Pressure trapped in the gun's hose must pull open the bypass of a pressure washer. This piston turns that pressure into movement. Distances are from the bypass seat, with the bypass shut.

- It slides 2 mm, away from the seat, in a brass housing: 8 mm bore from 18 to 27 mm, 10.5 mm bore from 27 to 62 mm. Both bores need a seal, and both have short lead-ins.
- The trapped pressure, up to 355 bar, enters through a 2.5 mm hole at 30 mm. It must stay between the seals over the whole stroke.
- A shutter with an M6 thread, 11 mm deep, is screwed on; its rear face lies at 16 mm.
- At the other end an 8 mm steel ball, centred at 64.7 mm, presses with 815 N and rising. The spring behind it turns when the pressure is set.
- Wet, with thousands of strokes a year. 1,000 a year.

Two bores of different size make this a stepped piston: 7.95 mm at the stem, 10.45 mm behind. The ring between them, 36.3 mm², is what the trapped pressure pushes on.

It slides wet under load, so I choose stainless steel 420, turned from bar, hardened to 50 HRC and ground.

The seal grooves lie at 19.5 to 22.7 mm and at 35 to 38.2 mm. After the 2 mm stroke the first ends at 24.7 mm, still inside the 8 mm bore, and the pressure hole stays between them. Each groove holds a 1.5 mm O-ring and a PTFE back-up ring on the side away from the pressure.

The front is an M6 stud, 9 mm long, with a relief that lets the shutter seat on the stem's shoulder. The rear has a 90 degree cone, 3 mm deep, which centres the ball, so the spring can turn without turning the piston. A screwdriver slot across it holds the piston while the shutter is tightened.

CAD program (OpenSCAD, mm):

```openscad
// Unloader piston.

$fn = 96;

eps = 0.01;

M6 = [6, 1];
BACKUP = 1.2;  // a PTFE ring on the low side of each O-ring that faces a gap at full pressure
PLAY = 0.05;  // a running fit, taken off the shaft
GLANDS = [[1.5, 2, 2.4], [2, 2.6, 3.2]];  // an O-ring's cord, its groove's width, and depth on the diameter
BARREL_X = 8;
PISTON = 10.5;
PISTON_STEM = 8;
PISTON_LIFT = 2;
PISTON_SEAT = -10;
PISTON_LENGTH = 62;
BALL_SEAT = 3;
SHUTTER_BACK = BARREL_X - PISTON_LIFT - PISTON_SEAT;
DRIVER_SLOT = [1.587, 1.2];  // width, depth

// The groove under z for an O-ring that seals in a bore d: diameter, lower wall, width.
function gland(d, z, cord, backup = BACKUP) =
    let (size = [for (g = GLANDS) if (g[0] == cord) g][0], width = size[1], depth = size[2])
    [d - depth, z - width - backup, width + backup];

// Half of a turned outline (diameter, z), closed along the axis.
module outline(profile) {
    polygon(concat(
        [[0, profile[0][1]]],
        [for (p = profile) [p[0] / 2, p[1]]],
        [[0, profile[len(profile) - 1][1]]]
    ));
}

module groove(d, z, width) {
    translate([d / 2, z]) square([6, width]);
}

STUD = 9;
STUD_RELIEF = [4.6, SHUTTER_BACK - 2, 2];
PISTON_OUTSIDE = [
    [M6[0] - 1.4, SHUTTER_BACK - STUD],
    [M6[0], SHUTTER_BACK - STUD + 0.7],
    [M6[0], SHUTTER_BACK],
    [PISTON_STEM - PLAY, SHUTTER_BACK],
    [PISTON_STEM - PLAY, 30],
    [PISTON - PLAY, 31.5],
    [PISTON - PLAY, PISTON_LENGTH]
];
PISTON_GLANDS = [gland(PISTON_STEM, 22.7, 1.5), gland(PISTON, 38.2, 1.5)];

module piston() {
    rotate_extrude()
        difference() {
            outline(PISTON_OUTSIDE);
            for (size = concat([STUD_RELIEF], PISTON_GLANDS))
                groove(size[0], size[1], size[2]);
        }
}

module ball_seat() {
    translate([0, 0, PISTON_LENGTH - BALL_SEAT])
        cylinder(r1 = 0, r2 = BALL_SEAT + eps, h = BALL_SEAT + eps);
}

module driver_slot() {
    width = DRIVER_SLOT[0];
    depth = DRIVER_SLOT[1];
    translate([-10, -width / 2, PISTON_LENGTH - depth])
        cube([20, width, depth + eps]);
}

difference() {
    piston();
    ball_seat();
    driver_slot();
}
```
